- Shields the rest of an instrument from the light of two lamps, lets their heat out, and lets one beam through.
- It stands on a flat aluminium plate, cut out 48 across round the mirror and 40 wide from there to its far edge at u = 92. Datum: a slit's foot on that plate's top, with u toward a mirror at (75, 0).
- The mirror, 25 wide, focuses on the slit 23 above the plate. It is 36 high, and with its base it sweeps 22 toward the slit and sideways, but only 13 away from the slit. Both light sources are 23 up too.
- Lamps: 30 across and 50 high at (34.6, -29.4), on a flange 45 × 33; 17 across and 34 high at (34.6, 29.4).
- M3 threads in the plate at (52.5, -60.5) and (52.5, 52.5).
- Keep clear of a thermal cut-out, 16 across, at (27, -60), and an earth nut at (28, 52).
- A lead, 4 thick, leaves along the plate at v = -35, away from the slit.
- Fan air flows round it. It comes off with two screws and must be earthed.

A box open at the bottom folds from one cross-shaped blank of 2 mm aluminium, with no welds. It measures 83 × 92 and is 59 high, which leaves 7 over the taller lamp.

The beam narrows toward the slit: at the end wall, 11 from it, it is 25 × 11/75 = 3.7 wide. A hole of 8 there passes it with room for the source's own width.

Seven slots, 4 × 12, in each of the two walls along u let air through. Their tops are at 22, just under the middles of the light sources, so direct light leaves mostly downward. Some also leaves through the plate's opening, and a little goes upward at the four top corners, where the bends leave holes of about 3 × 3.

Two feet, 25 wide, reach 17 out and take the screws, 5 clear of the cut-out. The other walls stop 0.5 above the plate, so the feet alone seat. A notch 7 wide passes the lead.

Black anodising absorbs stray light and radiates heat. The feet must be left bare underneath, to earth the box.

The model, in CadQuery:

```python
"""Lamp house."""

import cadquery as cq

DECK = 56
BEAM = 85
AIR_GAP = 4
CARRIER_T = 2
HOOD_U, HOOD_V, HOOD_H, HOOD_T, HOOD_FOOT, HOOD_NOTCH = (9, 92), (-50, 42), 59, 2, (40, 65, 17), (-35, 7)
HOOD_HOLES = [(sum(HOOD_FOOT[:2]) / 2, v) for v in (HOOD_V[0] - 10.5, HOOD_V[1] + 10.5)]
HOOD_RELIEF, HOOD_GAP = 2 * HOOD_T + 1, 0.5
HOOD_SKIRTS = [(HOOD_U[0], HOOD_FOOT[0] - HOOD_T), (HOOD_FOOT[1] + HOOD_T, HOOD_U[1])]
HOOD_SLOTS, HOOD_SLOT, HOOD_APERTURE = [(sum(HOOD_U) / 2 + 9 * k, 16) for k in range(-3, 4)], (4, 12), 8
ARC = BEAM - DECK - AIR_GAP - CARRIER_T


def block(x0, x1, y0, y1, z0, z1):
    return cq.Workplane("XY").box(x1 - x0, y1 - y0, z1 - z0, centered=False).translate((x0, y0, z0))


def strip(plane, a0, a1, z0, length):
    """Sheet bent down at both ends, from a0 to a1 across the plane."""
    bend = 2 * HOOD_T
    return (
        plane.moveTo(a0, z0)
        .lineTo(a0, HOOD_H - bend)
        .tangentArcPoint((bend, bend))
        .lineTo(a1 - bend, HOOD_H)
        .tangentArcPoint((bend, -bend))
        .lineTo(a1, z0)
        .lineTo(a1 - HOOD_T, z0)
        .lineTo(a1 - HOOD_T, HOOD_H - bend)
        .tangentArcPoint((-HOOD_T, HOOD_T))
        .lineTo(a0 + bend, HOOD_H - HOOD_T)
        .tangentArcPoint((-HOOD_T, -HOOD_T))
        .lineTo(a0 + HOOD_T, z0)
        .close()
        .extrude(length)
    )


def foot(v, out):
    """Foot bent outwards from the wall at v."""
    return (
        cq.Workplane("YZ", origin=(HOOD_FOOT[0], 0, 0))
        .moveTo(v + out * HOOD_FOOT[2], 0)
        .lineTo(v + out * HOOD_T, 0)
        .tangentArcPoint((-out * 2 * HOOD_T, 2 * HOOD_T))
        .lineTo(v - out * HOOD_T, HOOD_RELIEF)
        .lineTo(v, HOOD_RELIEF)
        .lineTo(v, 2 * HOOD_T)
        .tangentArcPoint((out * HOOD_T, -HOOD_T))
        .lineTo(v + out * HOOD_FOOT[2], HOOD_T)
        .close()
        .extrude(HOOD_FOOT[1] - HOOD_FOOT[0])
    )


(u0, u1), (v0, v1), corner = HOOD_U, HOOD_V, HOOD_T + HOOD_GAP

hood = strip(cq.Workplane("YZ", origin=(u0 + HOOD_RELIEF, 0, 0)), v0, v1, HOOD_RELIEF, u1 - u0 - 2 * HOOD_RELIEF)
hood = hood.union(foot(v0, -1)).union(foot(v1, 1))
hood = hood.union(
    strip(cq.Workplane("XZ", origin=(0, v1 - HOOD_RELIEF, 0)), u0, u1, HOOD_GAP, v1 - v0 - 2 * HOOD_RELIEF)
)

# Below the bends the walls widen and close the corners
walls = [(*skirt, v, v + HOOD_T) for skirt in HOOD_SKIRTS for v in (v0, v1 - HOOD_T)]
for wall in walls + [(u, u + HOOD_T, v0 + corner, v1 - corner) for u in (u0, u1 - HOOD_T)]:
    hood = hood.union(block(*wall, HOOD_GAP, HOOD_H - HOOD_RELIEF))

slots = (
    cq.Workplane("XZ", origin=(0, 100, 0))
    .pushPoints(HOOD_SLOTS)
    .rect(*HOOD_SLOT)
    .extrude(200)
    .edges("|Y")
    .fillet(1.9)
)
aperture = cq.Workplane("YZ").center(0, ARC).circle(HOOD_APERTURE / 2).extrude(u0 + HOOD_T)
# for the taller lamp's sleeved lead
notch = block(
    u1 - 1.5 * HOOD_T, u1 + 1.5 * HOOD_T,
    HOOD_NOTCH[0] - HOOD_NOTCH[1] / 2, HOOD_NOTCH[0] + HOOD_NOTCH[1] / 2,
    0, HOOD_NOTCH[1],
)
holes = cq.Workplane("XY").pushPoints(HOOD_HOLES).circle(4 / 2).extrude(HOOD_T)

result = hood.cut(slots).cut(aperture).cut(notch).cut(holes)
```
